I need the short leg of a rover's rocker, from the rocker pivot's block to the knuckle of the rear bogie. Measure along the leg from the rocker pivot. The block's socket runs from 18 to 48 mm and the knuckle's from 123 to 153 mm; both are bored 22.2 mm. The block has M4 screws at 28 and 40 mm in its outer face. The knuckle has them at 131 and 143 mm in both faces, because it is turned over on the other side of the rover.

Two 4.5 mm motor leads, with plugs up to 8 x 5 mm, come down the inside from the block. They must leave on the side facing the body before the knuckle, through a grommet with a 1.25 mm lining. The load is 221 N, vertical, at the bogie pivot (175 mm) but 131 mm outboard. The leg slopes 31° below level. Outdoor use, four a year.

With both sockets at 22.2 mm, a 22 mm tube leaves a 0.1 mm line for epoxy. I saw it to 135 mm from 6061-T6 with a 3 mm wall, which leaves a 16 mm bore for the plugs.

At the block's mouth the load bends the leg with 221 N x 109 mm = 24 N m. The tube's section modulus is 753 mm³, so that alone is 32 MPa. As the leg slopes, the offset load also bends it sideways, with 221 N x 131 mm x sin 31° = 15 N m. Together they make 28 N m, or 38 MPa.

The lead slot is 25 x 12 mm, centred 85 mm from the pivot, in the open span. Two leads side by side need 9 mm, and the grommet's lining takes 2.5 mm more. It faces the body, on the neutral line for bending in the rocker's plane. It still weakens the tube against the 25 N m of twist from the offset load, and against the 15 N m of sideways bending, which strains the slot's side most. That needs a load test.

Holes of 4.2 mm take the tips of the screws: two at the block's end, and two in each face at the knuckle's end, so one tube serves both sides.

The part in CadQuery (millimetres):

```python
"""Short rocker tube. x runs along it from its end in the block, 18 mm from the rocker pivot; z points away from the body."""

import cadquery as cq

LONG_ARM, SHORT_ARM, OUTER_ARM, INNER_ARM = 425, 175, 230, 198
TUBE_D, TUBE_WALL = 22, 3  # wall
SOCKET_DEPTH = 30
SOCKET_SCREWS, PEG_HOLE = (10, 22), 4.2  # from the tube's end; their tips clock it while the epoxy sets, and stop short of its bore
ROCKER_REACH = 48
KNUCKLE_REACH = 52
BOGIE_REACH = 48
COLLAR_REACH = 65
LEAD_SLOT = (25, 12)
LEAD_EXITS = {"Long rocker tube": 295, "Short rocker tube": 85}  # these slots, from the rocker pivot
TUBES = {"Long rocker tube": LONG_ARM - ROCKER_REACH - COLLAR_REACH + 2 * SOCKET_DEPTH,
         "Short rocker tube": SHORT_ARM - ROCKER_REACH - KNUCKLE_REACH + 2 * SOCKET_DEPTH,
         "Outer bogie tube": OUTER_ARM - BOGIE_REACH - COLLAR_REACH + 2 * SOCKET_DEPTH,
         "Inner bogie tube": INNER_ARM - BOGIE_REACH - COLLAR_REACH + 2 * SOCKET_DEPTH}


def tube_holes(name, face):
    """For the tips of the socket screws; the knuckle, which is turned over on the far side, has them in both faces."""
    start, end = list(SOCKET_SCREWS), [TUBES[name] - at for at in SOCKET_SCREWS]
    return start + end if face > 0 else end if name == "Short rocker tube" else []


def lead_slot_x(name):
    return LEAD_EXITS[name] - ROCKER_REACH + SOCKET_DEPTH


name = "Short rocker tube"

tube = (
    cq.Workplane("YZ")
    .circle(TUBE_D / 2)
    .circle(TUBE_D / 2 - TUBE_WALL)
    .extrude(TUBES[name])
    .copyWorkplane(cq.Workplane("XY"))
    .pushPoints([(x, 0) for x in tube_holes(name, 1)])
    .circle(PEG_HOLE / 2)
    .cutBlind(TUBE_D)
    .pushPoints([(x, 0) for x in tube_holes(name, -1)])
    .circle(PEG_HOLE / 2)
    .cutBlind(-TUBE_D)
    .pushPoints([(lead_slot_x(name), 0)])
    .slot2D(*LEAD_SLOT)
    .cutBlind(-TUBE_D)
)

result = tube
```
